A fork with two arms raises a light guard on cords. One arm design must serve both sides; we need four a year. Zero is the pivot. At 175 mm ahead a 2 mm cord passes through the tip, and 38 mm behind, a 12 mm aluminium bar must join the arms rigidly.

On one side the pivot is a servo flange, 28 across, with a 7.97 mm pilot 3 mm long and four M3 threads on a 20 circle, at 45° to the arm. On the other it is a flanged bush, 8 mm outside, with a 3 mm seat. The fork swings from 28° up to 40° down, carrying about 0.9 kg. If the guard snags, the servo can put its full 10 N m into one arm. Dust and damp.

Both pivots want a seat 3 mm long, so the arm is simply 3 mm sheet. 5052 welds well to the aluminium bar, and laser cutting gives the whole outline; the pivot hole is then reamed to 8 mm, to suit pilot and bush alike.

A snag means 10 N m, or 57 N at the tip. Bending grows toward the pivot, so the arm tapers from 30 mm there to 14 at the tip. Ahead of the pivot, the weakest section is through the flange's screw holes: 9.6 N m on about 360 mm³, or 27 MPa. If the bush's side snags, the whole 10 N m reaches it through the bar and both tails. Just ahead of the bar's hole a tail is 25 mm wide: 10 N m on about 310 mm³, or 32 MPa. The weld softens the sheet there to a yield of about 65 MPa, so it holds twice over.

The rounded tail is 24 mm wide, which leaves 5.9 mm round the 12.2 mm hole for the welded bar. The cord's eye is 2.5 mm and is drilled. Every arm gets the four 3.4 mm flange holes, though only one side uses them; that keeps it to a single part.

The model, in build123d:

```python
"""Lift arm. The origin is the fork's axis. The right arm is screwed to the servo's flange; the left one takes the bush."""

import math
from build123d import *

CLEAR = {3: 3.4, 4: 4.5, 5: 5.5, 6: 6.6, 8: 9, 12: 13}
WALL = 3
WELD_GAP = 0.2
LIFT_L = 175
LIFT_TAIL = 38
LIFT_ARM, LIFT_BAR = (14, 30, 24), 12  # an arm's width at its tip, axis and tail; the round bar that joins the tails
LIFT_PCD = 20
LIFT_BUSH = (8, 12, 1)
CORD = 2


def bolt_circle(diameter, count, first=0, centre=(0, 0)):
    turns = [math.radians(first + 360 * k / count) for k in range(count)]
    return [(centre[0] + diameter / 2 * math.cos(a), centre[1] + diameter / 2 * math.sin(a)) for a in turns]


CORD_HOLE = CORD + 0.5

tip, boss, tail = (width / 2 for width in LIFT_ARM)
with BuildPart() as arm:
    with BuildSketch():
        Polygon((-LIFT_TAIL, -tail), (0, -boss), (LIFT_L, -tip), (LIFT_L, tip), (0, boss), (-LIFT_TAIL, tail), align=None)
        for x, radius, hole in ((LIFT_L, tip, CORD_HOLE), (-LIFT_TAIL, tail, LIFT_BAR + WELD_GAP)):
            with Locations((x, 0)):
                Circle(radius)
                Circle(hole / 2, mode=Mode.SUBTRACT)
        Circle(LIFT_BUSH[0] / 2, mode=Mode.SUBTRACT)
        with Locations(bolt_circle(LIFT_PCD, 4, 45)):
            Circle(CLEAR[3] / 2, mode=Mode.SUBTRACT)
    extrude(amount=WALL)

result = arm.part
```
